- One of two pistons that turn a table by half a turn through a shared pinion. 80 a year.
- Datum: cylinder axis and pinion axis, at mid-stroke.
- Cylinder: 16 mm bore, 116 mm long, centred on the pinion. The gear chamber opens it for 9.2 mm each way; the seal may not cross this.
- Pinion: module 1, 20 teeth, 20°, 15.75 mm from the cylinder axis. Shared tooth width about 7 mm.
- Stroke: 31.4 mm, and up to 1.75 mm more at each end.
- Stop: a magnetic steel cup, 7 mm wide and 6 mm deep, floor 62.2 mm from the pinion axis. An air seal in its mouth, for 6 mm diameter, must be closed for the last 3 mm. The piston must stay there without air.
- Bought: two guide rings 16 x 13 x 4, seal 16 x 10 x 2.1, magnet 4 x 10.
- Load: 0.6 MPa, 121 N. Clean dry air, grease.

Piston, rack and cushion spear are one piece of 303 stainless. It needs no coating, turns well and is not magnetic, so the wall round the magnet doesn't short its field. Lands and grooves are turned in one chucking; the teeth are cut afterwards.

The body is 15.6 mm across, 0.2 mm clear of the bore all round, and runs on its guide rings, 65 mm apart. The seal sits 35.5 mm from the middle. At the far end of the stroke its near side is still almost 17 mm from the pinion's axis, well short of the opening.

Fifteen tooth gaps span 44 mm. That covers the longest stroke, 34.9 mm, with 4.5 mm over at each end for the pinion's neighbouring teeth. With 121 N at its tip, a tooth sees 121 x 2.25 / (7 x 2.44² / 6) = 39 MPa.

The spear is 6.5 mm long in a 6 mm cup, so it lands before the piston's face does. The magnet's hole is 10.2 mm deep, which keeps the magnet 0.2 mm back from the blow.

The model, in FreeCAD:

```python
"""Rack piston. Along x, the seal and the cushion spear at +x, the teeth toward +y."""

from math import pi, radians, tan
import FreeCAD as App
import Part
from FreeCAD import Vector

LEAD_IN = 0.5  # chamfer on what goes into a fit
MODULE, TEETH, PRESSURE_ANGLE, BACKLASH = 1, 20, 20, 0.04
PITCH_R, ROOT_FILLET = MODULE * TEETH / 2, 0.3 * MODULE
ADDENDUM, DEDENDUM = MODULE, 1.25 * MODULE
BORE_PITCH = 31.5
BORE_Y = BORE_PITCH / 2
RACK_D, RACK_L, RACK_FLAT, RACK_GAPS = 15.6, 80, 51, 15
PITCH_LINE = BORE_Y - PITCH_R  # from the rack's axis
WEAR_ID = 13
WEAR_GROOVE = 4.15
WEAR_X = (-35, 30)
SEAL_ROOT = 10
SEAL_GROOVE = 2.5
SEAL_X = 35.5
RACK_GROOVES = [(x, WEAR_GROOVE, WEAR_ID) for x in WEAR_X] + [(SEAL_X, SEAL_GROOVE, SEAL_ROOT)]
MAGNET_HOLE = 4.1
MAGNET_DEEP = 10.2
SPEAR_D, SPEAR_L, SPEAR_TIP, SPEAR_LEAD = 6, 6.5, 5.4, 1.5
SPEAR_END = RACK_L / 2 + SPEAR_L


def polygon(points, z=0):
    """A flat face at height z, from (x, y) corners."""
    corners = [Vector(x, y, z) for x, y in points]
    return Part.Face(Part.makePolygon(corners + corners[:1]))


flank = tan(radians(PRESSURE_ANGLE))
gap = pi * MODULE / 4 + BACKLASH / 2
tooth_gap = polygon(
    [(s * (gap + h * flank), h) for s, h in ((-1, -DEDENDUM), (1, -DEDENDUM), (1, ADDENDUM), (-1, ADDENDUM))],
    -RACK_D,
).extrude(Vector(0, 0, 2 * RACK_D))
root_edges = [
    e for e in tooth_gap.Edges
    if abs(e.CenterOfMass.y + DEDENDUM) < 1e-4 and abs(e.CenterOfMass.z) < 1e-4
]
tooth_gap = tooth_gap.makeFillet(ROOT_FILLET, root_edges)

# half section of the body with its grooves and the spear
profile = [(-RACK_L / 2, 0), (-RACK_L / 2, RACK_D / 2 - LEAD_IN), (-RACK_L / 2 + LEAD_IN, RACK_D / 2)]
for x, width, d in RACK_GROOVES:
    profile += [
        (x - width / 2, RACK_D / 2),
        (x - width / 2, d / 2),
        (x + width / 2, d / 2),
        (x + width / 2, RACK_D / 2),
    ]
profile += [
    (RACK_L / 2 - LEAD_IN, RACK_D / 2),
    (RACK_L / 2, RACK_D / 2 - LEAD_IN),
    (RACK_L / 2, SPEAR_D / 2),
    (SPEAR_END - SPEAR_LEAD, SPEAR_D / 2),
    (SPEAR_END, SPEAR_TIP / 2),
    (SPEAR_END, 0),
]
rack = polygon(profile).revolve(Vector(0, 0, 0), Vector(1, 0, 0), 360)

# the flat, then the tooth gaps
rack = rack.cut(Part.makeBox(RACK_FLAT, RACK_D, 2 * RACK_D, Vector(-RACK_FLAT / 2, PITCH_LINE + ADDENDUM, -RACK_D)))
rack = rack.cut([
    tooth_gap.translated(Vector((i - (RACK_GAPS - 1) / 2) * pi * MODULE, PITCH_LINE, 0))
    for i in range(RACK_GAPS)
])

# magnet hole
rack = rack.cut(Part.makeCylinder(MAGNET_HOLE / 2, MAGNET_DEEP, Vector(SPEAR_END, 0, 0), Vector(-1, 0, 0)))

result = rack
Part.show(result)
```
